At the upper end of a belt axis this housing holds the pulley; 180 are needed a year. Datum is the pulley's axis in the middle plane, x down the axis, y along the pulley, z towards the slide: a 90 mm wide profile ends at x 34, with M5 threads at y/z -33/-30, 33/-30 and -34.5/13 and 4.5 mm pins at ±33/-6.5. A bracket meets x -36, with M6 screws that enter at ±16/-28 and ±16/0 and run in towards +z, 52 degrees off square, and 6 mm dowels at 0/-24 and 0/13; at y -45 a coupling housing brings a 37 mm spigot and M5 screws at x ±25, z ±21, two 6004 bearings, 53 mm over both, and the 25 mm belt centre on y 12.5, a 50 mm dust disc closes y 45, a 28 mm wide snap-in cap on y 15, seated at z 22.5 from x -30 to 19, closes the opening over the pulley, a 40 x 10 mm buffer at y 20, z 24, held by two 6.5 mm barbed pegs at y 13 and 27, takes 700 N, the belt pulls up to 2,300 N, and a 34 mm wide carriage at y -20.5, above z 19.1, runs up to 5.1 mm past x 34.

Seen along the pulley, the outline is constant, so I extrude it in 6061-T6, saw it to 90 mm, then mill and bore it.

Both bearings go in from one side. A 42 mm bore runs from y 42.5 to a shoulder at y -14, and a circlip groove at y 39 closes it. Beyond the shoulder the hole is 37 mm and takes the coupling housing's spigot, in line with the bearings.

The belt leaves through a window 29 x 35 mm. Only three tie screws pass through the whole housing from x -36, as a fourth at y 34.5, z 13 would run through the bearing there. The one at y -34.5 crosses the 37 mm hole in the open, 1 mm past the spigot's end and 0.7 mm clear of the turning pulley's 19.6 mm tail.

The M6 threads meet the end face at a slant, so one side of each hole starts 4.2 mm later than its middle. The first 5 mm are opened to 6.6 mm, and the thread begins in full metal.

A bay 37 mm wide and 5.5 mm deep lets the carriage run in. The buffer sits 4 mm deep in a seat that backs its whole height.

CAD program (CadQuery, mm):

```python
"""Drive housing."""

import math
import cadquery as cq


def sin(angle):
    return math.sin(math.radians(angle))


def cos(angle):
    return math.cos(math.radians(angle))


SIDES = (-1, 1)
PITCH = {3: 0.5, 4: 0.7, 5: 0.8, 6: 1, 8: 1.25, 20: 2.5}
CLEAR = {3: 3.4, 4: 4.5, 5: 5.5, 6: 6.6, 8: 9}
SINK = {3: 6.5, 4: 8, 5: 9.5, 6: 11, 8: 14}
DRILL_POINT = 140
LEAD_IN = 0.5
DOWEL, DOWEL_DEPTH = 6, 10
TIGHT = -0.03
SLOPE = 38
WIDTH = 90
BACK = -38
HOUSING_END, HOUSING_FACE, HOUSING_TOP, HOUSING_NOSE, CROWN_START = -36, 34, 29, 22, -4
TIE_SCREWS = [(-33, -30), (33, -30), (-34.5, 13)]
TIE_SINK = 8
SPRING_PINS, SPRING_PIN, SPRING_PIN_LENGTH = [(s * 33, -6.5) for s in SIDES], 4.5, 16
SIDE_HOLES, SIDE_THREAD = [(a * 25, b * 21) for a in SIDES for b in SIDES], 10.5
TOP_SCREWS, TOP_DOWELS = [(s * 16, z) for s in SIDES for z in (-28, 0)], [(0, -24), (0, 13)]
TOP_SPOT = 5
END_THREAD = 11
DISC = 50
DISC_DEPTH = 2.5
SNAP_PLAY = 0.1
BARB = 0.5
SNAP_GROOVE = (0.7, 1.5)
SNAP_CUTTER = 10
BARB_X, BARB_LENGTH = 3, 12
WINDOW, WINDOW_FLOOR, WINDOW_RADIUS = (29, 35), 8, 4.5
CAP_Y = 15
CAP_FROM = -30
CAP_TO = 19
CAP_WIDTH = 28
CAP_FLOOR = 22.5
CAP_RADIUS = 3.5
CAP_OPENING = (26, 20)
BUFFER = (40, 10)
BUFFER_RADIUS = 3
BUFFER_Y = 20
BUFFER_SUNK = 4
BUFFER_X, BUFFER_Z = HOUSING_FACE - BUFFER_SUNK, HOUSING_TOP - BUFFER[1] / 2
BUFFER_PEGS, BUFFER_PEG, PEG_LENGTH, PEG_HEAD = [s * 7 for s in SIDES], 6.5, 7, 2
PEG_GROOVE = BUFFER_PEG + 2 * (BARB + SNAP_PLAY)
BELT_Y = 12.5
BELT_WIDTH = 25
PULLEY_TIP, TOOTH_WIDTH = 27.5, BELT_WIDTH + 1
BEARING_OUTSIDE = 42
BEARING_WIDTH = 12
FLANGE_WIDTH = 1.5
SEAT_FROM = TOOTH_WIDTH / 2 + FLANGE_WIDTH
SEAT_TO = SEAT_FROM + BEARING_WIDTH
SHOULDER_BORE = 37
CIRCLIP_GROOVE = (44.5, 1.85)
RAIL_Y = -20.5
CARRIAGE_WIDTH = 34
DRIVE_BAY = 5.5
BAY_FLOOR = 18.5
BAY_WIDTH = CARRIAGE_WIDTH + 3
BAY_RADIUS = 3
BELT_IN = PULLEY_TIP / 2
PLUMB = cq.Vector(sin(SLOPE), 0, cos(SLOPE))  # in a belt axis's coordinates


def cut_facing(body, tool, normal, points):
    """Cut the tool at each point, its z axis along the normal."""
    for p in points:
        place = cq.Location(cq.Plane(origin=p, normal=normal))
        body = body.cut(tool.val().moved(place))
    return body


def bore(*steps, lead=0, point=False):
    """A hole down from its location: (diameter, depth) for each step, a lead-in at the mouth, and the drill's point if it is blind."""
    corners, top = [(0, 0)], 0
    for d, depth in steps:
        corners += [(d / 2 + lead, 0), (d / 2, -lead)] if lead and not top else [(d / 2, -top)]
        corners.append((d / 2, -depth))
        top = depth
    corners.append((0, -top - point * d / 2 * cos(DRILL_POINT / 2) / sin(DRILL_POINT / 2)))
    return cq.Workplane("XZ").polyline(corners).close().revolve(360, (0, 0, 0), (0, 1, 0))


def tapped(d, depth):
    """A blind thread, drilled three pitches deeper."""
    return bore((d, depth), (d - PITCH[d], depth + 3 * PITCH[d]), point=True)


def pilot(d):
    """The drill before a reamer."""
    return round(d) - 0.2


def reamed(d, depth):
    """A blind dowel hole, drilled 1 deeper."""
    return bore((d, depth + 0.5), (pilot(d), depth + 1.5), lead=LEAD_IN, point=True)


def counterbored(d, sink, depth):
    return bore((SINK[d], sink), (CLEAR[d], depth))


def pocket(plane, origin, width, height, radius, depth):
    """A block with rounded corners, centred on its origin."""
    outline = cq.Sketch().rect(width, height).vertices().fillet(radius)
    return cq.Workplane(plane, origin=origin).placeSketch(outline).extrude(depth)


def housing_section():
    """Across the pulley's axis."""
    return (
        cq.Workplane("XZ")
        .moveTo(HOUSING_END, HOUSING_NOSE)
        .lineTo(HOUSING_END, BACK)
        .lineTo(HOUSING_FACE, BACK)
        .lineTo(HOUSING_FACE, HOUSING_TOP)
        .lineTo(CROWN_START, HOUSING_TOP)
        .tangentArcPoint((HOUSING_END, HOUSING_NOSE), relative=False)
        .close()
    )


SHOULDER_Y, CIRCLIP_Y = BELT_Y - SEAT_TO, BELT_Y + SEAT_TO
CAP_MIDDLE, CAP_LENGTH = (CAP_FROM + CAP_TO) / 2, CAP_TO - CAP_FROM


def barb_grooves():
    return pocket(
        "XY", (BARB_X, CAP_Y, CAP_FLOOR),
        BARB_LENGTH + SNAP_CUTTER, CAP_WIDTH + 2 * SNAP_GROOVE[0], SNAP_CUTTER / 2 + 0.5, SNAP_GROOVE[1],
    )


def bay(depth, width, floor):
    """A recess in an end housing's top, open toward the rail."""
    length = depth + 10
    return pocket("XY", (HOUSING_FACE - depth + length / 2, RAIL_Y, floor), length, width, BAY_RADIUS, HOUSING_TOP)


DRIVE_BAYS = [(DRIVE_BAY, BAY_WIDTH, BAY_FLOOR)]


def buffer_seat():
    """Open to the top; its floor backs the whole buffer."""
    return pocket("YZ", (BUFFER_X, BUFFER_Y, HOUSING_TOP), BUFFER[0], 2 * BUFFER[1], BUFFER_RADIUS, BUFFER_SUNK)


def end_housing(dowels, fit, bays):
    housing = housing_section().extrude(WIDTH / 2, both=True)

    seat = bore((DISC, DISC_DEPTH), (BEARING_OUTSIDE, WIDTH / 2 - SHOULDER_Y), (SHOULDER_BORE, WIDTH))
    housing = cut_facing(housing, seat, (0, 1, 0), [(0, WIDTH / 2, 0)])
    for s, mouth in ((1, BEARING_OUTSIDE), (-1, SHOULDER_BORE)):
        housing = cut_facing(housing, bore((mouth, 1), lead=LEAD_IN), (0, s, 0), [(0, s * (WIDTH / 2 - DISC_DEPTH), 0)])
    housing = cut_facing(housing, bore(CIRCLIP_GROOVE), (0, 1, 0), [(0, CIRCLIP_Y + CIRCLIP_GROOVE[1], 0)])

    for s in SIDES:
        housing = cut_facing(housing, bore((DISC, DISC_DEPTH), lead=LEAD_IN), (0, s, 0), [(0, s * WIDTH / 2, 0)])
        housing = cut_facing(
            housing, bore((DISC + 2 * SNAP_GROOVE[0], SNAP_GROOVE[1])),
            (0, s, 0), [(0, s * (WIDTH / 2 - DISC_DEPTH + SNAP_GROOVE[1]), 0)],
        )
        housing = cut_facing(housing, tapped(5, SIDE_THREAD), (0, s, 0), [(x, s * WIDTH / 2, z) for x, z in SIDE_HOLES])

    housing = (
        housing
        .cut(pocket("YZ", (WINDOW_FLOOR, BELT_Y, 0), *WINDOW, WINDOW_RADIUS, HOUSING_FACE))
        .cut(pocket("XY", (CAP_MIDDLE, CAP_Y, CAP_FLOOR), CAP_LENGTH, CAP_WIDTH, CAP_RADIUS, HOUSING_TOP))
        .cut(barb_grooves())
        .cut(pocket("XY", (0, CAP_Y, CAP_FLOOR), *CAP_OPENING, CAP_RADIUS, BELT_IN - CAP_FLOOR))
    )
    for sizes in bays:
        housing = housing.cut(bay(*sizes))
    housing = housing.cut(buffer_seat())

    peg_hole = bore(
        (BUFFER_PEG, PEG_LENGTH - PEG_HEAD), (PEG_GROOVE, PEG_LENGTH), (BUFFER_PEG, PEG_LENGTH + 0.5),
        lead=LEAD_IN, point=True,
    )
    housing = cut_facing(housing, peg_hole, (1, 0, 0), [(BUFFER_X, BUFFER_Y + y, BUFFER_Z) for y in BUFFER_PEGS])
    pin_hole = bore((SPRING_PIN, SPRING_PIN_LENGTH / 2), lead=LEAD_IN, point=True)
    housing = cut_facing(housing, pin_hole, (1, 0, 0), [(HOUSING_FACE, y, z) for y, z in SPRING_PINS])
    tie_hole = counterbored(5, TIE_SINK, HOUSING_FACE - HOUSING_END)
    housing = cut_facing(housing, tie_hole, (-1, 0, 0), [(HOUSING_END, y, z) for y, z in TIE_SCREWS])
    dowel_hole = reamed(DOWEL + fit, DOWEL_DEPTH)
    return cut_facing(housing, dowel_hole, (-1, 0, 0), [(HOUSING_END, y, z) for y, z in dowels])


housing = end_housing(TOP_DOWELS, TIGHT, DRIVE_BAYS)
spots = [cq.Vector(HOUSING_END, y, z) + PLUMB * TOP_SPOT for y, z in TOP_SCREWS]
spot_face = cq.Workplane("XY").circle(CLEAR[6] / 2).extrude(2 * TOP_SPOT)
housing = cut_facing(housing, spot_face, PLUMB * -1, spots)
housing = cut_facing(housing, tapped(6, END_THREAD), PLUMB * -1, spots)

result = housing
```
